A crusher flywheel of about 3 t is clamped on its shaft by friction. This piece closes the end of its hub, keeps dust off the clamp, and stops the wheel from walking off should the clamp ever slip.

Datum: the hub's end face, outward positive, on the shaft's axis. The hub's nose is 360 mm in diameter with an open recess of 285. The shaft ends at -6 and has two tapped M20 holes, opposite each other on a 90 mm circle, 56 deep. The wheel's rim stands out to +102, and nothing may reach past it. Screw heads must not stick out, as the shaft turns at 220 rpm.

Take 10 kN outward on the hub. Outdoors. Each machine has two, so 40 a year.

The plate has to pull on the hub, not bottom on the shaft. Its 284.8 mm pilot enters the recess by only 4 mm and stops 2 mm short of the shaft's end, so the screws' pull goes into the hub's face. The pilot also centres it.

The flange is 344 mm in diameter, 8 mm inside the hub's nose, and 24 mm thick. That covers the recess with about 30 mm of seat all round.

To sink M20 socket heads with lock washers I need counterbores 25 mm deep. In flange and pilot alone they would leave 3 mm under the heads. A central boss, 176 mm across and 22 high, brings that to 25 mm. The whole stands 46 mm out, well inside the rim. At 10 kN each screw carries 5 kN, about 20 MPa.

It is round but for two holes, so it is turned from S355 and then drilled.

CAD program (OpenSCAD, mm):

```openscad
// Shaft end plate.

$fn = 360;

EDGE = 1;
SLIP = 0.1;
END_PLATE_D = 344;
END_PLATE_T = 24;
END_BOSS_D = 176;
END_BOSS_H = 22;
END_SCREW_R = 45;
END_SCREW_ANGLES = [-22.5, 157.5];
END_PILOT_H = 4;
END_SINK_D = 33;
END_SINK_DEPTH = 25;
HUB_LOCK_OUTSIDE = 285;
CLEAR_20 = 22;  // clearance hole for M20
END_PLATE_H = END_PLATE_T + END_BOSS_H;
eps = 0.01;

// One diameter of a turned piece from low to high, with the chamfers at its two ends.
function land(d, low, high, low_edge = EDGE, high_edge = EDGE) =
    let (r = d / 2) [
        if (low_edge > 0) [r - low_edge, low],
        [r, low + low_edge],
        [r, high - high_edge],
        if (high_edge > 0) [r - high_edge, high]
    ];

END_PLATE_PROFILE = concat(
    land(HUB_LOCK_OUTSIDE - 2 * SLIP, -END_PILOT_H, 0, EDGE, 0),
    land(END_PLATE_D, 0, END_PLATE_T),
    land(END_BOSS_D, END_PLATE_T, END_PLATE_H, 0)
);

// A solid round about z from the outside corners (r, z) of its half section.
module turned(outside) {
    rotate_extrude()
        polygon(concat(
            [[0, outside[0][1]]],
            outside,
            [[0, outside[len(outside) - 1][1]]]
        ));
}

module end_screw_hole() {
    translate([0, 0, -END_PILOT_H - eps])
        cylinder(d = CLEAR_20, h = END_PILOT_H + END_PLATE_H + 2 * eps);
    translate([0, 0, END_PLATE_H - END_SINK_DEPTH])
        cylinder(d = END_SINK_D, h = END_SINK_DEPTH + eps);
}

difference() {
    turned(END_PLATE_PROFILE);
    for (a = END_SCREW_ANGLES)
        rotate([0, 0, a])
            translate([END_SCREW_R, 0, 0])
                end_screw_hole();
}
```
